This plate closes the front end of a robot's welded aluminium hull, a trough 310 mm wide inside with 6 mm corner radii and a deck 209 mm above its floor. A removable panel in front carries a motor controller, 140 × 90 × 30 mm, that pokes through into the hull, centred 100 mm above the inside floor. The panel is held by four M6 screws, 130 mm either side of the middle, 61 and 139 mm up. A grab bar is held by two M8 screws put in from inside, 98 mm either side and 173 mm up; its feet are 20 mm high and the middle of its grip is 38 mm out from the plate. Officers lift one end of the robot by it, about 850 N. It meets rain, mud and hosing, and 40 are made a year.

The plate has to weld into the trough, hold threads and take the lifting pull. I cut it by laser from 6 mm 5052, which welds to the rest of the hull. It fills the 310 × 209 mm section, and its lower corners have a 7 mm radius so that they clear the trough's 6 mm bends.

The window is 160 × 100 mm with 6 mm corners. That leaves the controller 10 mm at each side and 5 mm above and below, and a plain flat rim for a seal.

Six millimetres gives the panel's M6 screws six full threads, so they need no nuts inside. The grab bar's holes are plain 9 mm ones, as its screws pass through from behind. Each carries about 425 N of shear when the end is lifted. As the grip is 38 mm out, the lift also prises each foot about its upper edge, 10 mm above the screw, which adds 425 × 38 / 10 = 1.6 kN of tension. Both are little for an M8.

The part in CadQuery (millimetres):

```python
"""Nose plate."""

import cadquery as cq

SIDES = (-1, 1)
CLEAR = {3: 3.4, 4: 4.5, 5: 5.5, 6: 6.6, 8: 9, 10: 11}
TYRE_D = 390
AXLE_Z = TYRE_D / 2
HULL_W = 320
FLOOR_Z = 120
DECK_Z = 340
HULL_T = 5
HULL_R = 6
PLATE_T = 6
PANEL_WINDOW, WINDOW_R, CONTROLLER_Z = (160, 100), 6, 225
PANEL_SCREWS = [(s * 130, z) for s in SIDES for z in (186, 264)]
BAR_Z = 298
BAR_FEET = 196


def cross_wall(thickness):
    """A plate that fills the trough, with y up from the axles' height, 70 above the trough's inside floor, and z outward from the plate's inner face."""
    half, low, high = HULL_W / 2 - HULL_T, FLOOR_Z + HULL_T - AXLE_Z, DECK_Z - PLATE_T - AXLE_Z
    return (
        cq.Workplane("XY")
        .center(0, (low + high) / 2)
        .rect(2 * half, high - low)
        .extrude(thickness)
        .edges("|Z").edges("<Y")
        .fillet(HULL_R + 1)
    )


def on_wall(spots):
    return [(x, z - AXLE_Z) for x, z in spots]


window = (
    cq.Workplane("XY", origin=(0, CONTROLLER_Z - AXLE_Z, 0))
    .rect(*PANEL_WINDOW)
    .extrude(PLATE_T)
    .edges("|Z")
    .fillet(WINDOW_R)
)

plate = (
    cross_wall(PLATE_T)
    .cut(window)
    .faces(">Z").workplane(origin=(0, 0, PLATE_T))
    .pushPoints(on_wall(PANEL_SCREWS))
    .hole(6)
    .faces(">Z").workplane(origin=(0, 0, PLATE_T))
    .pushPoints(on_wall([(s * BAR_FEET / 2, BAR_Z) for s in SIDES]))
    .hole(CLEAR[8])
)

result = plate
```
